This part closes the bottom of a rover's front electronics bay. Measure from the bay's centre, x across and y to the rear.

- It lies on a welded frame of 30 mm square steel tube with 3 mm corner radii. The side rails' outer faces, and the walls standing against them, are 336 apart.
- Cross tubes are centred at y = -150, -18, 78 and 150.
- Four 30 mm square uprights stand at (±153, ±150) and must be located while the frame is welded.
- An electronics tray of about 2.2 kg stands on four rubber mounts with M6 threads, 200 x 200 apart, screwed from below.
- Two M8 studs for battery straps stand at (±65, 152), over the rear tube.
- Wheel spray hits the underside; the bay must stay dry to IP44.
- 60 a year.

The tubes carry the weight, so the floor mainly has to seal and to locate. The widest gap between cross tubes is 102 mm, and 1.5 mm steel is stiff enough there for a 2.2 kg tray. S235 welds to the frame without trouble, and a laser cuts the blank complete, with no bend.

It is 336 wide, to meet the side walls, and 324 long. Front and rear edges stop 3 mm short of the outer tubes' faces, where the corner radius begins, so the sheet lies on flat metal right to its edge, and the seam fills the start of the radius. Each corner is notched 0.1 mm clear of its upright. The notches place all four uprights before welding and are then welded shut.

Four 6.6 mm holes take the mounts' M6 screws. At y = ±100 they fall between the cross tubes, so a screw head and a sealing washer fit underneath. The strap studs need no holes: they are welded on top, 10 mm from the seam that joins the sheet to the rear tube.

CAD program (OpenSCAD, mm):

```openscad
// Front floor. The origin is level with its underside, 435 mm behind the bay's centre; y points to the rear.

$fn = 96;

TUB_T = 1.5;
TUBE = 30;
TUBE_R = 3;
FRAME_X = 153;
FRAME_FRONT = -600;
WALL_IN = FRAME_X + TUBE / 2;
BAY_Y = 285;
UPRIGHT_Y = [FRAME_FRONT + TUBE / 2, -BAY_Y];
TRAY_Y = -435;
TRAY_MOUNTS = [200, 200];

module floor_sheet(front, rear) {
    linear_extrude(TUB_T)
        difference() {
            translate([-WALL_IN, front])
                square([2 * WALL_IN, rear - front]);
            for (side = [1, -1], y = UPRIGHT_Y)
                translate([side * FRAME_X, y])
                    square(TUBE + 0.2, center = true);  // locates each upright, and is welded shut round it
        }
}

eps = 0.1;

difference() {
    floor_sheet(FRAME_FRONT + TUBE_R, -BAY_Y + TUBE / 2 - TUBE_R);
    for (x = [-1, 1], y = [-1, 1])
        translate([x * TRAY_MOUNTS[0] / 2, TRAY_Y + y * TRAY_MOUNTS[1] / 2, -eps])
            cylinder(r = 3.3, h = TUB_T + 2 * eps);
}
```
